- Closes the back of a benchtop instrument's cabinet and carries its exhaust fan. 100 a year.
- Datum: x from the cabinet's middle, y back from its front face, z up from its underside. The rear face lies at y 245.
- A sleeve slides over it from behind: 247 wide inside, roof at z 115.5. Two M4 screws come down through the roof at x ±111, y 229.
- It stands on the floor sheet at z 2.5. Four M4 screws come up at x ±114.5 and ±55, all at y 231.
- Once the sleeve is on, nobody can reach inside to hold a nut.
- Fan: 60 square, 57 bore, M4 holes on a 50 square, axis at x 35, z 62, blowing out.
- IP31: no 2.5 mm probe may enter.

The part needs a flat wall with a flange at top and bottom, so I laser-cut 1 mm stainless 304 and fold it twice. At 100 a year that needs no tool.

It is 244 wide, which leaves the sleeve 1.5 mm a side, still too narrow for the probe. The height of 112.4 mm puts the top flange 0.6 mm under the roof, so the sleeve slides over without scraping; thin washers can fill the gap at the two screws. Both flanges are 23 deep and reach past the screw lines at y 229 and 231. Their 5.4 mm holes take self-clinching M4 nuts, since nobody can hold a loose one. These must be the hardened kind made for stainless sheet; common ones are too soft to clinch into 304 and would spin.

The fan guard is cut into the sheet itself: 24 slots, 2 mm wide on a 4.5 mm pitch, with a 4 mm web across the middle to tie the bars. They open about 1,000 mm², or 39% of the fan's bore.

CAD program (CadQuery, mm):

```python
"""Rear panel."""

from math import sqrt
import cadquery as cq

SIDES = (-1, 1)
M4_CLEAR = 4.5
CLINCH_HOLE = 5.4
EDGE_BREAK = 0.2  # brushed onto the cut edges of sleeve, floor and rear panel
HEIGHT = 117
DEPTH = 245
SLEEVE_T = 1.5
SCREW_X = 111
TOP_REAR_Y = 229
FOOT_X = 114.5
FOOT_Y = (12, 231)
SHEET_T, SHEET_R = 1, 1
FLOOR_Z, ROOF_Z = SLEEVE_T + SHEET_T, HEIGHT - SLEEVE_T
ROOF_GAP = 0.6
PANEL_TOP = ROOF_Z - ROOF_GAP
FLOOR_SCREW_X, FLOOR_SCREW_Y = 55, (9.5, 231)
REAR_W, REAR_FLANGE = 244, 23
VENT_W, VENT_PITCH = 2, 4.5  # IP31: no 2.5 mm probe enters
FAN_AT = (35, 62)
FAN_HOLES = 50
FAN_BORE = 57
GRILLE_COUNT, GRILLE_WEB = 12, 4

FEET = [(s * FOOT_X, y) for y in FOOT_Y for s in SIDES]
FLOOR_SCREWS = [(s * FLOOR_SCREW_X, y) for y in FLOOR_SCREW_Y for s in SIDES]
REAR_TOP_NUTS, REAR_FOOT_NUTS = [(s * SCREW_X, TOP_REAR_Y) for s in SIDES], FEET[2:] + FLOOR_SCREWS[2:]


def rounded_block(depth, z0, z1, radius):
    """A block across the full width, from the flanges' free edges back, with its rear bends rounded."""
    return (
        cq.Workplane("XY", origin=(0, DEPTH - REAR_FLANGE, z0))
        .box(REAR_W, depth, z1 - z0, centered=(True, False, False))
        .edges("|X and >Y")
        .fillet(radius)
    )


panel = rounded_block(REAR_FLANGE, FLOOR_Z, PANEL_TOP, SHEET_R + SHEET_T).cut(
    rounded_block(REAR_FLANGE - SHEET_T, FLOOR_Z + SHEET_T, PANEL_TOP - SHEET_T, SHEET_R)
)

# The fan's guard and screw holes, about its axis.
fan = cq.Workplane("XZ", origin=(FAN_AT[0], DEPTH, FAN_AT[1]))
for k in range(GRILLE_COUNT):
    x = (k - (GRILLE_COUNT - 1) / 2) * VENT_PITCH
    length = round(sqrt((FAN_BORE / 2) ** 2 - x**2) - GRILLE_WEB / 2)
    panel = panel.cut(
        fan.pushPoints([(x, s * (GRILLE_WEB + length) / 2) for s in SIDES])
        .slot2D(length, VENT_W, 90)
        .extrude(SHEET_T)
    )

# Breaks both sides of the sheet's outline and slots, but not the bend lines or the edges through the thickness.
# The round holes lie under heads or take clinch fasteners.
panel = (
    panel.edges("(not |X) or <Y")
    .filter(lambda e: e.Length() > 1.1 * SHEET_T)
    .chamfer(EDGE_BREAK)
)

panel = panel.cut(fan.rarray(FAN_HOLES, FAN_HOLES, 2, 2).circle(M4_CLEAR / 2).extrude(SHEET_T))
for nuts, z in ((REAR_TOP_NUTS, PANEL_TOP - SHEET_T), (REAR_FOOT_NUTS, FLOOR_Z)):
    panel = panel.cut(
        cq.Workplane("XY", origin=(0, 0, z)).pushPoints(nuts).circle(CLINCH_HOLE / 2).extrude(SHEET_T)
    )

result = panel
```
